- What it does: guides a wheel carriage on one of four vertical 25 mm rods, and stops its travel both ways.
- Datum: rod axis, at the seat on the carriage plate's underside; z up.
- Carriage plate: 16.5 mm thick there, with a 50 mm H8 bore and three M6 threads from below on a 65 mm circle.
- Bushes: two PTFE-lined, 25 x 28 x 30 mm, pressed in as far apart as possible; up to 6.2 kN sideways on each.
- Coil spring: stands on the plate round the rod, 52 mm inside.
- Stops: a plate at z = −77 and a ring face at z = +113. Travel is 15 mm each way.
- Dust; no regular greasing. 160 a year.

Travel fixes the ends: 15 mm short of each stop gives z = −62 and +98, so the sleeve is 160 mm long. One bush sits in each end, which puts their middles 128 mm apart and keeps the side forces down.

The outside is 49.96 mm, a sliding fit in the plate's bore that also leaves 1 mm to the spring all round. A flange of 80 x 10 mm bears on the plate's underside and takes three M6 in 6.6 mm holes. At the lower stop the plate rests on the flange; at the upper stop the screws take the blow.

C45 is turned from both ends; soft jaws bored to size keep the second bush seat in line with the first. The seats are 28 mm and 31 mm deep, with a lead-in chamfer. Between them the bore narrows to 26 mm and still stays off the rod. End faces 9 mm wide take the knocks at the stops.

CAD program (CadQuery, mm):

```python
"""Sleeve. z = 0 is its lower end; the brief's datum, the seat on the carriage plate's underside, is at z = 62 here."""

import cadquery as cq

TRAVEL = 15
BOTTOM_T = 12
BOTTOM_Z = 293
ROD_Z = BOTTOM_Z + BOTTOM_T
SLEEVE_D, SLEEVE_L, SLEEVE_FLANGE_D, SLEEVE_FLANGE_T, SLEEVE_PCD = 50, 160, 80, 10, 65
SLEEVE_Z = ROD_Z + TRAVEL
BUSH_D = 28
BUSH_DEPTH = 31
SLEEVE_BORE = 26
FIT = 0.04
RING_Z = 337
RING_H = 38
RING_STEP = 7
CARRIAGE_SEAT = RING_Z + RING_H + RING_STEP
CLEAR = {3: 3.4, 4: 4.5, 5: 5.5, 6: 6.6, 8: 9, 10: 11, 12: 13.5, 16: 17.5}


def turned(profile):
    """Revolves (diameter, z) corners about z."""
    return (
        cq.Workplane("XZ")
        .polyline([(d / 2, z) for d, z in profile])
        .close()
        .revolve(360, (0, 0), (0, 1))
    )


SLEEVE_SHOULDER = CARRIAGE_SEAT - SLEEVE_Z
BUSH_SEAT = [(BUSH_D + 2, 0), (BUSH_D, 1), (BUSH_D, BUSH_DEPTH), (SLEEVE_BORE, BUSH_DEPTH)]

d, under = SLEEVE_D - FIT, SLEEVE_SHOULDER - SLEEVE_FLANGE_T
sleeve = turned([(d - 2, 0), (d, 1), (d, under), (SLEEVE_FLANGE_D, under), (SLEEVE_FLANGE_D, SLEEVE_SHOULDER), (d, SLEEVE_SHOULDER),
                 (d, SLEEVE_L - 1), (d - 2, SLEEVE_L), *[(bore, SLEEVE_L - z) for bore, z in BUSH_SEAT], *BUSH_SEAT[::-1]])
sleeve = (
    sleeve.copyWorkplane(cq.Workplane("XY", origin=(0, 0, SLEEVE_SHOULDER)))
    .polarArray(SLEEVE_PCD / 2, 90, 360, 3)
    .hole(CLEAR[6], SLEEVE_FLANGE_T)
)

result = sleeve
```
